A robot's thumb pinches objects with its end as well as its face, with about 5 N, and both need a soft cover that scraping cannot peel off. 100 a year.

Take x from the thumb's last axle toward the tip, y across, z toward the gripping side. Between the cheeks of its fork the rigid tip begins at about x = 10.2. It is flat at z = 6.6 as far as x = 25.2, then falls through (29.2, 4.2) to (32.2, −2.9). The pad's seat lies 0.2 mm below this surface and is crowned across. A socket, 15.6 × 1.6 mm, is centred at (17.8, −1.2) and reaches z = 2.1. A ridge round it at z = 3.3 stands in by 0.2 mm and bites into a plug. In the nose a groove runs parallel to z at y = −1.9. It is 1.3 mm wide at its mouth and widens to 2.8 mm between x = 27.9 and 28.7. The cover may start at x = 8 and reach x = 36; the seat ends at z = −2.7.

One piece has to cover the face and curl over the end, so it is injection moulded in TPU, about 2.2 mm thick. It runs from x = 8.4 over the crowned seat and round the nose to z = −2.6. Its first 1.8 mm hang free over the fork, a lip shorter than it is thick.

A plug under the flat part, 15.8 × 1.8 mm, is 0.2 mm larger than its socket both ways and has 1° of draft. It holds the face, but the curl beyond it would lift when scraped. A dovetail in the nose's groove holds that end. Its neck is 1.5 mm wide and its foot 3 mm. Plug and groove both run along z, so the dovetail slides in as the plug is pushed home.

The curl's free end is bevelled at 45°, so that most edges ride over it. But the bevel starts at x = 32.7, 0.5 mm out from the rigid nose, and a sharp edge can still catch on that step. It then pushes the curl along z, the way the dovetail slides out, so as drawn the pad can still be peeled off. The bevel must start at x = 32.1, just behind the nose's surface: PAD_END_BEVEL has to be 6.9, not 7.5. The pad is 16.2 mm across at its widest and narrows toward both ends, with a 1.1 mm radius round its outer edge.

The part in CadQuery (millimetres):

```python
"""Thumb tip pad. The brief's axes are turned half round z here: x runs from the axle toward the wrist, so the tip lies at negative x, and y is reversed too."""

import math
import cadquery as cq

TOP, START, REAR = 6.6, -25.2, -8.4
PAD_HALF, REAR_HALF = 8.1, 6.1
NOSE, PAD_DROP = [(0, 0), (-4, -2.4), (-7, -9.5)], 9.2  # how the palm side falls, and how far the pad follows it
PAD_END_BEVEL = 7.5  # from where it begins to fall: the pad's end is bevelled from here, so that an edge rides over it
PAD_T, PAD_CROWN, PAD_EDGE = 2.1, 24, 1.1
PAD_SINK, TIP_PAD_SINK = 0.1, 0.2  # undersides of the pads; a tip's is crowned to PAD_CROWN
RAIL_W = 1.8
RAIL_DEPTH = 3.4
TIP_PLUG_Y = 1.2
KEEL_Y, KEEL = 1.9, [(-8, 0.75), (-4.8, 0.75), (-3.4, 1.5), (-2.6, 1.5)]  # a dovetail holds the curl of a tip's pad to the nose, down to its end: x from where the nose begins, half width
DRAFT = 1  # of the plug, in degrees; the dovetail has half


def plug(length, width, depth):
    """Hangs from z = 0, and has a lead-in."""
    inset = 2 * depth * math.tan(math.radians(DRAFT))
    return (
        cq.Workplane("XY")
        .slot2D(length, width)
        .workplane(offset=-depth)
        .slot2D(length - inset, width - inset)
        .loft()
        .faces("<Z")
        .edges()
        .chamfer(0.3)
    )


def nose_profile(out=0.0):
    """Side view of a tip about its axle, out beyond its surface."""
    (x0, z0), (x1, z1), (x2, z2) = [(START + dx, TOP + dz) for dx, dz in NOSE]
    return (
        cq.Workplane("XZ")
        .spline(
            [(x0, z0 + out), (x1 - 0.8 * out, z1 + 0.6 * out), (x2 - out, z2)],
            tangents=[(-1, 0), (-0.1, -1)],
        )
        .lineTo(x2 - out - 2, z2 - 20)
        .lineTo(20, z2 - 20)
        .lineTo(20, z0 + out)
        .close()
        .val()
    )


def crowned_nose(out, reach=15):
    side, fall = nose_profile(out), reach ** 2 / (2 * PAD_CROWN)
    nose = cq.Solid.makeLoft([
        side.moved(cq.Location((fall / 2, -reach, -fall))),
        side,
        side.moved(cq.Location((fall / 2, reach, -fall))),
    ])
    return cq.Workplane(obj=nose)


def under_tip_pad():
    return crowned_nose(-TIP_PAD_SINK)


def tip_plug():
    return plug(REAR - START - 1, RAIL_W, RAIL_DEPTH + 1).translate(
        ((START + REAR) / 2 - 1, TIP_PLUG_Y, TOP + 0.2)
    )


def tip_pad_block():
    corners = [(-50, REAR_HALF), (START, PAD_HALF), (REAR - 3, PAD_HALF), (REAR, REAR_HALF)]
    return (
        cq.Workplane("XY", origin=(0, 0, TOP - PAD_DROP - 3))
        .polyline([(x, -y) for x, y in corners] + corners[::-1])
        .close()
        .extrude(20)
        .edges("|Z")
        .fillet(2)
    )


def tip_keel():
    """It slides down into its slot as the pad is plugged in"""
    side = [(START + x, half) for x, half in KEEL]
    outline = (
        cq.Workplane("XY", origin=(0, 0, TOP))
        .polyline([(x, KEEL_Y - y) for x, y in side] + [(x, KEEL_Y + y) for x, y in side[::-1]])
        .close()
        .val()
    )
    inset = PAD_DROP * math.tan(math.radians(DRAFT / 2))
    foot = outline.offset2D(-inset, "intersection")[0].moved(cq.Location((0, 0, -PAD_DROP)))
    return cq.Workplane(obj=cq.Solid.makeLoft([outline, foot]))


def below_tip_pad():
    """All that lies beyond the pad's end and its bevel."""
    end, x = TOP - PAD_DROP, START - PAD_END_BEVEL
    return (
        cq.Workplane("XZ")
        .polyline([(-60, -30), (30, -30), (30, end), (x, end), (x - 2.5, end + 2.5), (-60, end + 2.5)])
        .close()
        .extrude(20, both=True)
    )


keel = tip_keel().intersect(crowned_nose(PAD_T / 2))

part = tip_pad_block().intersect(crowned_nose(PAD_T - PAD_SINK))
walls = part.faces().filter(lambda face: abs(face.normalAt().z) < 0.001).edges().vals()
rim = (
    part.faces()
    .filter(lambda face: face.normalAt().z > 0.001)
    .edges()
    .filter(lambda edge: any(edge.isSame(wall) for wall in walls))
)
part = (
    rim.fillet(PAD_EDGE)
    .cut(under_tip_pad())
    .union(tip_plug())
    .union(keel)
    .cut(below_tip_pad())
)

result = part
```
